Behind this part, blue LEDs draw a robot's eyes and smile. Unlit, the guest should see only a dark, glossy face. 200 a year.

It lies in a recess in the head, 169.2 × 127.2 mm with corner radii of 38.6 mm and a depth of 1.2 mm. The floor of the recess is a ledge 8.6 mm wide round an open window, painted white like the rest of the head. It follows a ball 245.6 mm wide and 239.6 mm high, slightly fuller than an ellipse. The recess is centred on the ball's middle and looks 14 degrees downward.

The part is bonded to the ledge and is now and then cut free to reach the LEDs. Nothing pulls on it but a cleaning cloth. Rooms run from 10 to 40 °C.

Tinted acrylic hides the LED board when it is dark, lets the light through, and keeps its gloss under a cloth. It does not hide the white ledge, which lies right behind it and would show as a pale rim 8 mm wide. So the head's designer is asked to have the ledge, over its full 8.6 mm, and the edge of the window, over its full depth, painted matt black before the visor is bonded. The curve has no undercut, so a 2 mm sheet is draped over a cap of the same ball and thins to about 1.6 mm. The outline is then routed to 168 × 126 mm with 38 mm corners.

That leaves 0.6 mm all round. Over 30 degrees the acrylic grows by 168 × 0.00007 × 30 = 0.35 mm in width, so it never jams in the recess. The gap also admits a thin blade when the bond has to be cut.

The inner face has the curve of the ledge, and the bond bears on 8 mm of its width. With 1.6 mm in a 1.2 mm recess, the visor stands 0.4 mm proud.

CAD program (FreeCAD, mm):

```python
"""Visor, drawn without its dip: the origin is the ball's middle, z looks out of the visor and y up its face."""

import math
import FreeCAD as App
import Part
from FreeCAD import Vector

HEAD_R, HEAD_HALF, HEAD_FULLNESS = 124, 121, 2.2
VISOR_W, VISOR_H, VISOR_R, VISOR_T, VISOR_DIP = 168, 126, 38, 1.6, 14  # it looks down by the dip, degrees
VISOR_SEAT = 1.2


def ball(depth=0):
    """The ball of the head, or what lies so deep under its skin."""
    wide, high = HEAD_R - depth, HEAD_HALF - depth
    angles = [math.radians(a) for a in range(-90, 91, 15)]
    reach = [(abs(math.cos(a)) ** HEAD_FULLNESS + abs(math.sin(a)) ** HEAD_FULLNESS) ** (-1 / HEAD_FULLNESS) for a in angles]
    points = [Vector(0, round(wide * r * math.cos(a), 6), high * r * math.sin(a)) for a, r in zip(angles, reach)]
    curve = Part.BSplineCurve()
    curve.interpolate(Points=points, InitialTangent=Vector(0, 1, 0), FinalTangent=Vector(0, -1, 0))
    axis = Part.LineSegment(points[-1], points[0])
    section = Part.Face(Part.Wire([curve.toShape(), axis.toShape()]))
    solid = section.revolve(Vector(0, 0, 0), Vector(0, 0, 1), 360)
    return solid.rotated(Vector(0, 0, 0), Vector(1, 0, 0), -(90 + VISOR_DIP))


def prism(width, height, radius, length):
    """A rounded rectangle, drawn from the origin along z."""
    box = Part.makeBox(width, height, length, Vector(-width / 2, -height / 2, 0))
    return box.makeFillet(radius, [e for e in box.Edges if e.BoundBox.ZLength > length / 2])


outside = ball(VISOR_SEAT - VISOR_T)
inside = ball(VISOR_SEAT)
outline = prism(VISOR_W, VISOR_H, VISOR_R, 2 * HEAD_R)
visor = outside.common(outline).cut(inside)

result = visor
Part.show(result)
```
